A robot's control cabinet needs its front, sloping console and roof closed. A welded steel frame directly behind the front and roof carries the robot, and the side sheets hold the slope's edges; this cover takes only knocks and leaning hands. It is used indoors, and 200 are needed a year.

Datum: floor level under the robot's pedestal; x across, y to the rear, z up.

- Side sheets, inner faces at x = ±223.5. Their edges, which the cover follows, run through (y, z) = (-590, 35), (-590, 635), (-380, 775) and (280, 775).
- Door 352 × 500, centred at z = 332. Its hinges take four M4 screws at x = -191, z = 165, 189, 469 and 493.
- Screen tray 394 × 182, centred 150 up the slope.
- Two 22 mm push buttons, 30 up the slope, at x = 101 and 161.
- Pedestal tube, 160 square with 8 mm corners, through the roof at x = y = 0.

Front, slope and roof are one 447 mm wide sheet with two bends, of about 56° and 34°. Three separate sheets would need two long welds across the most visible faces, and those would have to be ground. The frame carries the robot, so 1.5 mm DC01 is enough. It is laser cut, which makes every opening in the same setting and needs no tool, and is powder coated with the cabinet.

The door opening is 356 × 504, 2 mm clear all round, and leaves 45 mm of sheet on each side for the hinge screws. The tray opening is 395 × 183, only 0.5 mm a side, because the tray is welded in and the weld has to bridge the gap. With 0.1 mm a side it would be too tight: a folded tray is easily 0.3 mm over size, and at 394.3 mm it won't enter an opening of 394.2 mm. The roof opening is 164 mm square, for the pedestal to drop through to the frame without loading the sheet. In one of 161 mm it could jam: a 160 mm hollow section may be 0.8% over size, which is 161.3 mm. The 164 mm leave over 1.3 mm a side even then. The buttons have Ø22.3 holes, with over 17 mm of metal left between them and the tray opening.

The model, in CadQuery:

```python
"""Hood."""

import math
import cadquery as cq

CLEAR = {2: 2.4, 2.5: 2.9, 3: 3.4, 4: 4.5, 5: 5.5, 6: 6.6, 8: 9, 12: 13.5, 16: 17.5}
WIDTH, FRONT, BACK, BOTTOM, ROOF = 450, -590, 280, 35, 775
SLOPE_RUN = 210
SLOPE_DROP = 140
SKIN = 1.5
SLOPE = math.degrees(math.atan2(SLOPE_DROP, SLOPE_RUN))
INSIDE = WIDTH - 2 * SKIN
PEDESTAL_TUBE, PEDESTAL_CORNER = 160, 8
DOOR_W, DOOR_H, DOOR_Z, DOOR_GAP = 352, 500, 332, 2
DOOR_HINGES = (177, 481)
HINGE_HOLES = ((14, -12), (14, 12))
HINGE_X = -(DOOR_W + DOOR_GAP) / 2
TRAY_W, TRAY_H, TRAY_ALONG = 394, 182, 150
BUTTONS, BUTTON_HOLE = [(101, 30), (161, 30)], 22.3

CONSOLE = cq.Plane(
    origin=(0, FRONT, ROOF - SLOPE_DROP),
    xDir=(1, 0, 0),
    normal=(0, -math.sin(math.radians(SLOPE)), math.cos(math.radians(SLOPE))),
)
FRONT_FACE = cq.Plane.named("XZ", origin=(0, FRONT, 0))
ROOF_FACE = cq.Plane.named("XY", origin=(0, 0, ROOF))


def side_outline(inset):
    """The cabinet's front, slope and roof seen from the side, as (y, z), so far inside its skin."""
    brow, knee = (inset * math.tan(math.radians(a / 2)) for a in (90 - SLOPE, SLOPE))
    return [
        (FRONT + inset, BOTTOM),
        (FRONT + inset, ROOF - SLOPE_DROP - brow),
        (FRONT + SLOPE_RUN + knee, ROOF - inset),
        (BACK, ROOF - inset),
    ]


def window(plane, w, h, radius, along=0):
    """A rounded opening through the skin, from a plane that looks out of it."""
    shape = cq.Sketch().rect(w, h).vertices().fillet(radius)
    return cq.Workplane(plane).center(0, along).placeSketch(shape).extrude(-SKIN)


def holes(plane, points, d):
    """Holes through the skin, from a plane that looks out of it."""
    return cq.Workplane(plane).pushPoints(points).circle(d / 2).extrude(-SKIN)


outer, inner = side_outline(0), side_outline(SKIN)
hood = cq.Workplane("YZ").polyline(outer + inner[::-1]).close().extrude(INSIDE / 2, both=True)
for bends, radius in ((outer[1:3], 2 * SKIN), (inner[1:3], SKIN)):
    for y, z in bends:
        hood = hood.edges(cq.selectors.NearestToPointSelector((0, y, z))).fillet(radius)

# The tray may be folded 0.3 over size, and the pedestal's tube may be 1.3 over
hood = (
    hood.cut(window(FRONT_FACE, DOOR_W + 2 * DOOR_GAP, DOOR_H + 2 * DOOR_GAP, 2, DOOR_Z))
    .cut(window(CONSOLE, TRAY_W + 1, TRAY_H + 1, 3, TRAY_ALONG))
    .cut(window(ROOF_FACE, PEDESTAL_TUBE + 4, PEDESTAL_TUBE + 4, PEDESTAL_CORNER))
)

hinge_holes = [(HINGE_X - x, z + dz) for z in DOOR_HINGES for x, dz in HINGE_HOLES]
hood = hood.cut(holes(CONSOLE, BUTTONS, BUTTON_HOLE)).cut(holes(FRONT_FACE, hinge_holes, CLEAR[4]))

result = hood
```
